- Stands between two flat plates at a sprayer fan's outlet, steers the air outward, and ties the plates together.
- The plates are 2 mm steel with 93 mm between their facing sides. The rear one carries the fan's shroud and belongs to the same unit as this part; the front one must unbolt from that unit.
- One M6 bolt goes through the front plate, 15 mm to one side of the vane's middle plane. Its head lies in the air gap and is reached with a socket from the outer rim, or on the lowest two through a hole in the rear plate.
- Air flows outward along the part, so it should be thin across the stream.
- Load: about 60 N sideways on each in bumps, with both ends held.
- Wet with spray chemicals in use.
- 3,300 a year.

One end stays with the rear plate and the other has to come apart, so the part is an L: a plain edge to weld and a lip to bolt.

The web is 100 mm long in the direction of the air and 2 mm thick, so it guides the stream and blocks little of it. Held at both ends, 60 N bends it by 60 × 93 / 2 = 2.8 N m; over a section modulus of 67 mm³ that is 42 MPa. S235 sheet is ample. Bare, it would rust in the spray, so it is painted together with the rear plate after welding.

The lip reaches 26 mm from the web's middle. With the bolt at 15 mm, the head sits on flat metal beyond the 2 mm bend radius and a socket fits beside the web. The 7 mm hole gives the M6 bolt some play, since eleven vanes are welded on before any of them meets the front plate.

One laser-cut blank and one bend make it. The overall height of 93 mm sets the gap between the plates, so the bend's position is the size to hold.

The model, in build123d:

```python
"""Vane. Its edge at z = 0 is welded to the rear plate; its lip is bolted to the front plate."""

from build123d import *

CUT = Mode.SUBTRACT
CLEAR = {4: 4.5, 5: 5.5, 6: 6.6, 8: 9, 10: 11, 20: 21}  # clearance holes
THIN = 2
OUTLET_GAP = 93
VANE_L, VANE_LIP, VANE_BOLT = 100, 26, 15


def outline(points, plane=Plane.XY, radii=0):
    """A polygon's face on that plane, with one radius for all corners or one for each."""
    radii = radii if isinstance(radii, list) else [radii] * len(points)
    face = Face(Wire.make_polygon([Vector(*p) for p in points]))
    for point, radius in zip(points, radii):
        if radius:
            face = face.fillet_2d(radius, [face.vertices().sort_by_distance(Vector(*point))[0]])
    return plane * face


def folded(points, t, plane):
    """The section of a sheet whose middle runs through the points, bent to an inside radius of t."""
    points = [Vector(*p) for p in points]
    ways = [(b - a).normalized() for a, b in zip(points, points[1:])]
    left, right = [], []
    for point, before, after in zip(points, [ways[0], *ways], [*ways, ways[-1]]):
        mitre = Vector(-(before + after).Y, (before + after).X) * (t / 2 / (1 + before.dot(after)))
        turn = round(before.cross(after).Z)
        left.append((tuple(point + mitre), {0: 0, 1: t, -1: 2 * t}[turn]))
        right.append((tuple(point - mitre), {0: 0, 1: 2 * t, -1: t}[turn]))
    corners, radii = zip(*left, *right[::-1])
    return outline(corners, plane, list(radii))


def drill(places, d, depth=40):
    """Holes along each place's z, so deep to both sides of it."""
    with Locations(*places):
        Cylinder(d / 2, 2 * depth, mode=CUT)


def vane_section():
    return folded([(0, 0), (0, OUTLET_GAP - THIN / 2), (VANE_LIP, OUTLET_GAP - THIN / 2)], THIN, Plane.YZ)


with BuildPart() as vane:
    extrude(vane_section(), VANE_L / 2, both=True)
    drill([(0, VANE_BOLT, OUTLET_GAP)], CLEAR[6] + 0.4)

result = vane.part
```
